- Leads outside air over the heat sink of a drone's motor controller, which loses about 30 W at top speed.
- Datum: the controller's centre on the underside of its deck. Aft, inboard and down are positive.
- The heat sink's pins hang 7 mm below the deck, over 98 mm lengthwise and 36 mm across.
- Air comes in through a 20 mm hole in the curved pod wall, 163 mm ahead, 13 mm down and about 28 mm outboard.
- It leaves through a bulkhead opening 124 mm aft, 37 mm wide and 10.5 mm high, right under the deck.
- Battery frames stand 20.5 mm inboard. Rails on the pod wall reach up to 13 mm below the deck, from 147 mm ahead to the bulkhead.
- Two screws, 55 mm ahead and aft of the centre, are driven from below.
- 60 a year.

Air takes the easy way, so the duct must leave little room beside the pins. The channel is 37 mm wide, 0.5 mm more than the pins on each side, and 10.5 mm deep, which leaves 3.5 mm below them. Its 388 mm² exceed the 314 mm² of the inlet hole, so the empty channel doesn't choke the flow.

I leave the top open and glue the trough under the deck, which saves a wall where height is short. With 1 mm walls it passes above the rails and 1 mm clear of the battery frames.

The inlet lies lower than the channel, so the front end grows into a box 26 mm deep, ahead of the rails. Its open side follows the curved pod wall with a 0.6 mm gap. That shape, in one piece, suits printed PA12.

Two 6.5 mm holes in the floor let a driver reach the controller's screws. They also bleed some air toward the batteries, a small loss to the controller.

The model, in FreeCAD:

```python
"""Air duct. A trough under the deck: air from the scoop passes the cruise controller's pins and leaves by the camera bay.
Here x runs inboard, y aft and z up; the brief's datum lies at (-106, -40, 128)."""

import FreeCAD as App
import Part
from FreeCAD import Vector
import math

SHELL = 0.9
PLATE = 3
BOND = 0.12
ESC_SCREWS = 55
POD_NOSE, POD_SEAM, POD_FULL, POD_TAIL = -452, -240, (-190, 390), 733
POD_HALF, POD_WAIST, POD_TOP = 136, 100, 296
BULKHEAD_Y = (-220, 86, 400)
DECK_Z = 128
CRUISE_ESC_AT = (-106, -40)
SCOOP_AT = (-133, -203, 115)
DUCT_W, DUCT_Z = 37, 117.5


def block(x, y, z):
    """A square boss or pocket; each size is a pair of limits."""
    (x0, x1), (y0, y1), (z0, z1) = x, y, z
    return Part.makeBox(x1 - x0, y1 - y0, z1 - z0, Vector(x0, y0, z0))


def steps(a, b, count):
    return [a + (b - a) * k / count for k in range(count + 1)]


def spline(points, start, end):
    """A cubic spline through the points, one unit of parameter apart, with the given end derivatives."""
    last = len(points) - 1
    ways = [start] + [(points[i + 1] - points[i - 1]) * 0.5 for i in range(1, last)] + [end]
    for _ in range(50):  # settles the derivatives until the curvature is continuous
        for i in range(1, last):
            ways[i] = ((points[i + 1] - points[i - 1]) * 3 - ways[i - 1] - ways[i + 1]) * 0.25
    after = [p + w * (1 / 3) for p, w in zip(points, ways)]
    before = [p - w * (1 / 3) for p, w in zip(points, ways)]
    inner = [after[i] * 2 - before[i + 1] for i in range(1, last)]
    poles = [points[0], after[0]] + inner + [before[last], points[last]]
    curve = Part.BSplineCurve()
    curve.buildFromPolesMultsKnots(poles, [4] + [1] * (last - 1) + [4], [float(k) for k in range(last + 1)], False, 3)
    return curve.toShape()


def arch(y, half, mid, high):
    """Half a section across Y, from one side over the top to the other: an ellipse that leans inward."""
    lean = 0.05 * min(high, half)
    fine = [Vector((half - lean * math.sin(t)) * math.cos(t), y, mid + high * math.sin(t)) for t in steps(0, math.pi, 400)]
    run = [0]
    for a, b in zip(fine, fine[1:]):
        run.append(run[-1] + (b - a).Length)
    points = [fine[0]]
    i = 0
    for s in steps(0, run[-1], 16)[1:-1]:
        while run[i + 1] <= s:
            i += 1
        points.append(fine[i] + (fine[i + 1] - fine[i]) * ((s - run[i]) / (run[i + 1] - run[i])))
    points.append(fine[-1])
    start, end = Vector(-0.055, 0, 1), Vector(-0.055, 0, -1)
    start.normalize()
    end.normalize()
    return spline(points, start * (run[-1] / 16), end * (run[-1] / 16))


def section(y, half, z1, mid):
    base = Part.LineSegment(Vector(-half, y, mid), Vector(half, y, mid)).toShape()
    return Part.Wire([arch(y, half, mid, z1 - mid), base])


POD_STATIONS = steps(POD_SEAM - 20, POD_TAIL - 4, 36)


def pod_row(y, inset=0.0):
    """The pod's section: an ellipsoid in front, parallel over the bays, an ogive behind."""
    nose = max(POD_FULL[0] - y, 0) / (POD_FULL[0] - POD_NOSE - inset)
    tail = max(y - POD_FULL[1], 0) / (POD_TAIL - POD_FULL[1] - 1.6 * inset)
    full = math.sqrt(1 - nose**2)
    return (y, (POD_HALF - inset) * full * (1 - tail**2),
            POD_WAIST + (POD_TOP - POD_WAIST - inset) * full * (1 - tail**2), POD_WAIST)


def pod_half(inset=0.0):
    """The pod above its waist, from ahead of the nose cone's seam to the tail."""
    return Part.makeLoft([section(*pod_row(y, inset)) for y in POD_STATIONS], True, False, False, 8)


DUCT_X = (CRUISE_ESC_AT[0] - DUCT_W / 2, CRUISE_ESC_AT[0] + DUCT_W / 2)
FRONT_BAY = (BULKHEAD_Y[0] + PLATE / 2, BULKHEAD_Y[1] - PLATE / 2)
CRUISE_ESC_SCREWS = [(CRUISE_ESC_AT[0], CRUISE_ESC_AT[1] + y) for y in (-ESC_SCREWS, ESC_SCREWS)]

_, y, z = SCOOP_AT
part = block((DUCT_X[0] - 1, DUCT_X[1] + 1), (y - 13, FRONT_BAY[1] - BOND), (DUCT_Z - 1, DECK_Z - BOND))
part = part.fuse(block((-POD_HALF, CRUISE_ESC_AT[0]), (y - 13, y + 13), (z - 13, DECK_Z - BOND))).removeSplitter()
part = part.cut(block(DUCT_X, (y - 12, FRONT_BAY[1]), (DUCT_Z, DECK_Z)))
part = part.cut(block((-POD_HALF, CRUISE_ESC_AT[0] - 1), (y - 12, y + 12), (z - 12, z + 11.5)))
part = part.common(pod_half(SHELL + 0.6))
for hole_x, hole_y in CRUISE_ESC_SCREWS:  # they reach the controller's screws, and let air to the packs
    part = part.cut(Part.makeCylinder(6.5 / 2, 1, Vector(hole_x, hole_y, DUCT_Z - 1)))

result = part
Part.show(result)
```
